The left drive wheel of a floor robot hangs on a swinging arm, which is also its gearbox; this is the arm's main half, closed by a lid on the outer side. Measure from the axle, x forward, z up, and outward from the tyre's outer side. A 4 mm pivot pin lies at (60, −12), in a well from 20.5 inside to 21.4 outside. The motor, 24.4 across with a 6.4 mm centring collar and M3 holes 17 apart, points inward, 60 from the axle along a line rising 15°. On that line 2 mm pins carry gears at 45, 30 and 15, starting 3.0, 6.5 and 10.0 outward; all gears are up to 11.6 in radius. The axle runs in a 13 by 5 ball bearing, from 2.0 to 7.0. At 26° of drop a finger at (69, 33) meets a stop and presses a switch. Wheel load is 15 N, peak torque 0.4 N m. Grease stays in, grit out. 60,000 a year.

The gears, bearing and motor all sit along one line, so the case is a long trough that opens along the gear pins. It is injection moulded in ABS, with 1.6 mm walls and room of 12.3 mm radius at the rim, which leaves the gears at least 0.6 mm.

Its floor runs 1.0 mm from the tyre. Bosses on the floor hold the pins in blind bores at their three heights. The bearing goes in from the gear side against a lip.

A wheel beside its arm tries to tilt it, so the pivot needs length. A sleeve reaches 22.8 mm inward from the gear room's floor, almost to the wall of the well, and with the case's own depth the pin is surrounded for 37.6 mm. The bore is 4.2 mm over a short length at the sleeve's end and widens outward as draft, so the lid must guide the pin's other end.

The finger grows out of the floor as part of the same moulding. It ends 9.2 mm below the rim, and a wall drafted there like the rest would lean out over it by 0.1 mm, an undercut for the mould half that forms the finger's upper face. So the wall's outside leans inward by 0.6° there, from the finger to the rim, which still leaves it 1.4 mm thick. Three screw bosses take the lid.

The part in build123d (millimetres):

```python
"""Left arm case. It is drawn as the right one, with x forward, y up and z outward, and then mirrored, so that y points down.

The axle is at (-5, 35), once mirrored at (-5, -35); z = 0 is the gear room's floor, 2.6 outside the tyre.
"""

import math
from build123d import *

DRAFT = 0.6
PLAY = 0.05
BAND = 2.8
SIDES = (-1, 1)
SMALL_PILOT = 1.85
SMALL_BOSS = 4.8
MODULE = 0.6
PINION = 13
WHEEL = 37
CENTRES = MODULE * (WHEEL + PINION) / 2
PLANE = 3.5
FIRST_PLANE = 0.4
LAST_PIN_END = 2.2
CASE_WALL = 1.6
CASE_R = 13.9
CASE_DEEP = 14.8
SHAFT_SHOULDER = 6.5
PIN_END = 2.55
MOTOR_HOLES = 8.5
AXLE = (-5, 35)
ARM_PIVOT = (55, 23)
ARM_SLOPE = 15
ARM_Y = 121.9
FINGER = (64, 68)
WELL = (-42.5, 68, 98.8, 140.7)


def polar(r, angle, at=(0, 0)):
    return at[0] + r * math.cos(math.radians(angle)), at[1] + r * math.sin(math.radians(angle))


def outline(*corners):
    """A face through corners (x, y) or rounded corners (x, y, radius); (x, y, "arc") is a point on an arc between its neighbours."""
    points, runs = [Vector(c[0], c[1]) for c in corners], []
    for k, c in enumerate(corners):
        before, here, after = points[k - 1], points[k], points[(k + 1) % len(points)]
        if len(c) == 2:
            runs.append([here])
        elif c[2] == "arc":
            runs.append([before, here, after])
        else:
            a, b = (before - here).normalized(), (after - here).normalized()
            half = math.radians(a.get_angle(b)) / 2
            runs.append([here + a * (c[2] / math.tan(half)), here + (a + b).normalized() * (c[2] / math.sin(half) - c[2]), here + b * (c[2] / math.tan(half))])
    edges = []
    for run, following in zip(runs, runs[1:] + runs[:1]):
        if len(run) == 3:
            edges.append(Edge.make_three_point_arc(*run))
        if (following[0] - run[-1]).length > 1e-5:
            edges.append(Edge.make_line(run[-1], following[0]))
    if sum(p.X * q.Y - q.X * p.Y for p, q in zip(points, points[1:] + points[:1])) < 0:
        return outline(*corners[::-1])
    return Face(Wire(edges))


def disc(d, at=(0, 0)):
    return Face(Wire(Edge.make_circle(d / 2, Plane(origin=at))))


def hull(*circles):
    """A band round circles (centre, radius), listed counter-clockwise."""
    ways = [math.degrees(math.atan2(b[1] - a[1], b[0] - a[0]) - math.acos((r - q) / math.dist(a, b))) for (a, r), (b, q) in zip(circles, circles[1:] + circles[:1])]
    corners = []
    for k, (centre, r) in enumerate(circles):
        start, turn = ways[k - 1], (ways[k] - ways[k - 1]) % 360
        corners += [polar(r, start, centre), (*polar(r, start + turn / 2, centre), "arc"), polar(r, start + turn, centre)]
    return outline(*corners)


def prism(sketch, z0, z1, draft=DRAFT):
    """The sketch drawn from z0 to z1; with draft it narrows toward z1."""
    way = Vector(0, 0, abs(z1 - z0))
    solid = Solid.extrude_taper(sketch, way, draft) if draft else Solid.extrude(sketch, way)
    return (solid if z1 > z0 else solid.mirror(Plane.XY)).translate((0, 0, z0))


def cone(at, d, z0, z1, draft=DRAFT):
    plane, high = Plane(origin=(*at, z0), x_dir=(1, 0, 0), z_dir=(0, 0, z1 - z0)), abs(z1 - z0)
    return Solid.make_cone(d / 2, d / 2 - high * math.tan(math.radians(draft)), high, plane) if draft else Solid.make_cylinder(d / 2, high, plane)


def revolved(profile, start=0, end=360, at=(0, 0)):
    """A profile in (radius, z) turned about a vertical axis."""
    return Solid.revolve(outline(*profile).rotate(Axis.X, 90), end - start, Axis.Z).rotate(Axis.Z, start).translate((*at, 0))


def listed(things):
    return things if isinstance(things, list) else [things]


def cut(solids):
    add(listed(solids), mode=Mode.SUBTRACT)


def pad(sketches, z0, z1, draft=DRAFT):
    add([prism(s, z0, z1, draft) for s in listed(sketches)])


def pocket(sketches, z0, z1, draft=DRAFT):
    cut([prism(s, z0, z1, draft) for s in listed(sketches)])


def bosses(spots, d, z0, z1, draft=DRAFT):
    add([cone(at, d, z0, z1, draft) for at in listed(spots)])


def holes(spots, d, z0, z1, draft=0):
    cut([cone(at, d, z0, z1, draft) for at in listed(spots)])


def seats(spots, d, bottom, mouth):
    """Bores that fit over a straight band at the bottom and widen to the mouth, as a lead-in and as draft."""
    r, top = d / 2, bottom + math.copysign(BAND, mouth - bottom)
    cut([revolved([(0, bottom), (r, bottom), (r, top), (r + 0.1 + abs(mouth - top) / 90, mouth), (0, mouth)], at=at) for at in listed(spots)])


ARM_TRAIN = [polar(k * CENTRES, ARM_SLOPE, AXLE) for k in (4, 3, 2, 1, 0)]      # motor first, output last
ARM_SCREWS = [polar(15.7, 225, AXLE), polar(15.3, ARM_SLOPE + 90, ARM_TRAIN[3]), (44, 28)]


def motor_screws(centre, angle):
    return [polar(MOTOR_HOLES, angle + s * 90, centre) for s in SIDES]


def plane_z(k):
    return FIRST_PLANE + k * PLANE


def gear_seats(pins, planes, pin_end=PIN_END):
    """The floor's bosses under the cluster gears, with the blind bores that keep their pins."""
    for at, k in zip(pins, planes):
        end = plane_z(k) - pin_end - 0.15
        bosses(at, 5, -0.5, plane_z(k) - 0.15)
        if end < 0:
            bosses(at, 4.4, -1, end - 1.1)
        else:
            holes(at, 2.2, -CASE_WALL - 1, end - 1.3, DRAFT)
        holes(at, 2 + PLAY, plane_z(k), end)


def motor_seat(centre, angle, thread=3):
    holes(centre, 6.5, -CASE_WALL - 1, 1)
    holes(motor_screws(centre, angle), thread + 0.3, -CASE_WALL - 1, 1)


def bearing_seat(centre, z):
    """For a 686 ball bearing that goes in from inside, down to a lip; the axle's shoulder at z and the lid keep it there."""
    seats(centre, 13 + PLAY, z - 5, max(z, 0) + 0.5)
    holes(centre, 11.4, z - 7, z - 4)


def arm_outline(inset=0):
    return hull((AXLE, CASE_R - inset), (ARM_PIVOT, 4.4 - inset), (ARM_TRAIN[0], CASE_R - inset))


def make_right_arm_case():
    sleeve, seat = WELL[2] + 0.3 - ARM_Y, plane_z(3) - SHAFT_SHOULDER
    with BuildPart() as p:
        pad([arm_outline(), *[disc(5.8, at) for at in ARM_SCREWS[:2]]], CASE_DEEP, -CASE_WALL)
        # over the finger the wall leans inward to the rim, for the mould half that forms the finger's upper face; the halves shut on each other at 5 degrees
        cut(prism(hull(((FINGER[0] - 3.3, FINGER[1] - 9), 4), (FINGER, 3)), CASE_DEEP + 1, 5.6, 5) - cone(ARM_TRAIN[0], 2 * CASE_R - 0.25, 5, CASE_DEEP + 2))
        pad(hull(((FINGER[0] - 3.3, FINGER[1] - 9), 3), (FINGER, 2)), 5.6, -CASE_WALL)      # finger for stop and drop switch
        pocket(arm_outline(CASE_WALL), CASE_DEEP + 0.01, 0)
        bosses(ARM_SCREWS[2], SMALL_BOSS + 0.3, -0.5, CASE_DEEP)
        bosses(ARM_PIVOT, 7.8, -0.5, CASE_DEEP)
        bosses(ARM_PIVOT, 7.8, -1, sleeve)
        bosses(AXLE, 16.4, -0.5, seat)
        gear_seats(ARM_TRAIN[1:3], range(2))
        gear_seats([ARM_TRAIN[3]], [2], LAST_PIN_END)
        motor_seat(ARM_TRAIN[0], ARM_SLOPE)
        bearing_seat(AXLE, seat)
        holes(ARM_SCREWS, SMALL_PILOT, CASE_DEEP + 1, CASE_DEEP - 12, DRAFT)
        seats(ARM_PIVOT, 4.2, sleeve - 0.01, CASE_DEEP + 1)
    return p.part


part = make_right_arm_case()

with BuildPart() as p:
    add(mirror(part, about=Plane.XZ, mode=Mode.PRIVATE))

result = p.part
```
